At one end of a delivery robot, two castors must be carried from the frame's top plate, because the battery slides out between them. Design the support for one castor, to fit left or right. Datum: top plate's underside, robot's middle line, and the cross line through the castor's axis.

- Castor axis 130 mm from the middle line. Its 58 mm square plate lies 80 mm below the top plate, with M6 threads on a 42 mm square.
- Top plate: 6.6 mm holes 54 mm from the middle line, 22 mm to each side of the cross line, and one over the castor's axis. A post there can be cut to suit.
- A floor sensor's bracket shares the castor's outermost screw. It needs an M4 thread 15.5 mm further out than the castor's axis and 11.5 mm from the cross line, toward the robot's end.
- Battery: 130 mm wide, top 39 mm below the plate.
- Load: half the laden robot, 400 N, at a wheel trailing 22 mm.
- 4,000 a year.

The castor sits 80 mm under the plate and well outside its screws, so the part becomes a Z of 6 mm S235, laser-cut and bent twice. The upright leg stands 80 mm from the middle line, 15 mm clear of the battery. The top flange turns inward over the battery, to the screws at 54 mm, and is tapped M6 so that they go in from above.

As a plain cantilever the wing would see 400 N × 69 mm = 27.6 N m. On a section 64 × 6 mm that is 72 MPa, safe in S235. But the open Z would also spring by about a millimetre. A hole on the castor's axis therefore takes a post up to the top plate, which closes the shape.

The sensor's M4 thread is repeated on the other side of the cross line. Turned half round, the same part then serves the other side of the robot. The wing's outer corners have an 8 mm radius. Powder coat protects it, with the threads masked.

CAD program (CadQuery, mm):

```python
"""Castor hanger. At the sensor end, each castor hangs from the top plate, so that the battery slides out between them. It fits either side.
z = 0 is the floor, and the top plate's underside is at z = 178. x = 0 is the robot's middle line, and y = 0 the cross line through the castor's axis."""

import math

import cadquery as cq
from cadquery.selectors import NearestToPointSelector

CASTOR_X = 130
CASTOR_H = 98
CASTOR_BOLTS = 21
TOP_Z = 178
CLIFF_SPLAY = 30
CLIFF_SCREW = -11
BRIDGE_T = 6
BRIDGE_HALF = 46
BRIDGE_TOP = CASTOR_H + BRIDGE_T
WING_X, WING_HALF, HANGER_X, HANGER_SCREWS = CASTOR_X + 34, BRIDGE_HALF - 2 * BRIDGE_T - 2, (44, 80), [(54, -22), (54, 22)]
CLEAR = {3: 3.4, 4: 4.5, 5: 5.5, 6: 6.6, 8: 9}  # ISO 273, medium

tip, leg = HANGER_X

# Bent sheet; the inside radius is one thickness.
hanger = (
    cq.Workplane("XZ")
    .polyline([
        (tip, TOP_Z - BRIDGE_T),
        (leg, TOP_Z - BRIDGE_T),
        (leg, CASTOR_H),
        (WING_X, CASTOR_H),
        (WING_X, BRIDGE_TOP),
        (leg + BRIDGE_T, BRIDGE_TOP),
        (leg + BRIDGE_T, TOP_Z),
        (tip, TOP_Z),
    ])
    .close()
    .extrude(WING_HALF, both=True)
    .edges(
        NearestToPointSelector((leg, 0, TOP_Z - BRIDGE_T))
        + NearestToPointSelector((leg + BRIDGE_T, 0, BRIDGE_TOP))
    )
    .fillet(BRIDGE_T)
    .edges(
        NearestToPointSelector((leg + BRIDGE_T, 0, TOP_Z))
        + NearestToPointSelector((leg, 0, CASTOR_H))
    )
    .fillet(2 * BRIDGE_T)
    .edges("|Z")
    .edges(">X")
    .fillet(8)
)

# Holes for a castor, its post and its cliff bracket, which fits either side.
splay = math.radians(CLIFF_SPLAY)
cliff_x = CASTOR_BOLTS + CLIFF_SCREW * math.sin(splay)
cliff_y = CASTOR_BOLTS + CLIFF_SCREW * math.cos(splay)
hanger = (
    hanger.copyWorkplane(cq.Workplane("XY", origin=(CASTOR_X, 0, BRIDGE_TOP)))
    .pushPoints([(0, 0)])
    .hole(CLEAR[6])
    .rarray(2 * CASTOR_BOLTS, 2 * CASTOR_BOLTS, 2, 2)
    .hole(CLEAR[6])
    .pushPoints([(cliff_x, -cliff_y), (cliff_x, cliff_y)])
    .hole(4)
)

hanger = (
    hanger.copyWorkplane(cq.Workplane("XY", origin=(0, 0, TOP_Z)))
    .pushPoints(HANGER_SCREWS)
    .hole(6)
)

result = hanger
```
